On a robot that circles pallets, a hollow arm carries a guide wheel. The arm's root is screwed down on a steel plate, and this part goes under the screw heads inside the arm.

Requirements:
- The arm is rectangular steel tube, 50 mm wide and 30 mm high, with 3 mm walls and 3 mm inner corner radii. It is open at the root.
- Three M8 x 20 cap screws stand on the arm's centre line, 25, 70 and 115 mm from the root. They pass through the arm's lower wall into threads in the plate, 8 mm thick, should fill those threads, and may stand out below by 2 mm at most. Their heads enter through holes in the upper wall.
- Wheel, spindle and clamp weigh about 5 kg and hang 790 mm from the root. Knocks from pallets come on top.
- The screws' force must not dent or bend the lower wall.
- One per robot, 300 a year, dry indoor use.

Three separate washers would load the 3 mm wall only round each screw. When the arm is levered up or down, the wall would bend between the screws and its sides. One stiff bar under all three heads spreads the force along the root and out to the side walls.

It is laser-cut from 8 mm S235 plate and zinc-plated. The flat inside the tube is 44 - 2 x 3 = 38 mm wide, so a 36 mm bar lies flat without riding up the corner radii. It is 130 mm long, 20 mm beyond the outer screws at each end.

The thickness also suits the screws. Of their 20 mm, the bar takes 8 and the wall 3, which leaves 9 mm: the full 8 mm of thread in the plate, and 1 mm below it. The three holes are 9 mm, with normal M8 clearance. The corners are rounded by 4 mm, so that the bar slides in from the open end.

The model, in FreeCAD:

```python
"""Feeler clamp bar. It lies in the arm and spreads the screws' load to its side walls."""

import FreeCAD as App
import Part
from FreeCAD import Vector

CLEAR = {3: 3.4, 4: 4.5, 5: 5.5, 6: 6.6, 8: 9, 10: 11, 12: 13.5}  # ISO 273 clearance holes

PLATE_T = 8
FEELER_BOLTS = (25, 70, 115)


def plate(u0, u1, v0, v1, radius, thickness):
    box = Part.makeBox(u1 - u0, v1 - v0, thickness, Vector(u0, v0, 0))
    corners = [
        e for e in box.Edges
        if e.BoundBox.ZLength > thickness / 2
    ]
    return box.makeFillet(radius, corners)


def holes(d, points, thickness):
    return [
        Part.makeCylinder(d / 2, thickness + 2, Vector(u, v, -1))
        for u, v in points
    ]


bar = plate(FEELER_BOLTS[0] - 20, FEELER_BOLTS[-1] + 20, -18, 18, 4, PLATE_T)
bar = bar.cut(holes(CLEAR[8], [(u, 0) for u in FEELER_BOLTS], PLATE_T))

result = bar
Part.show(result)
```
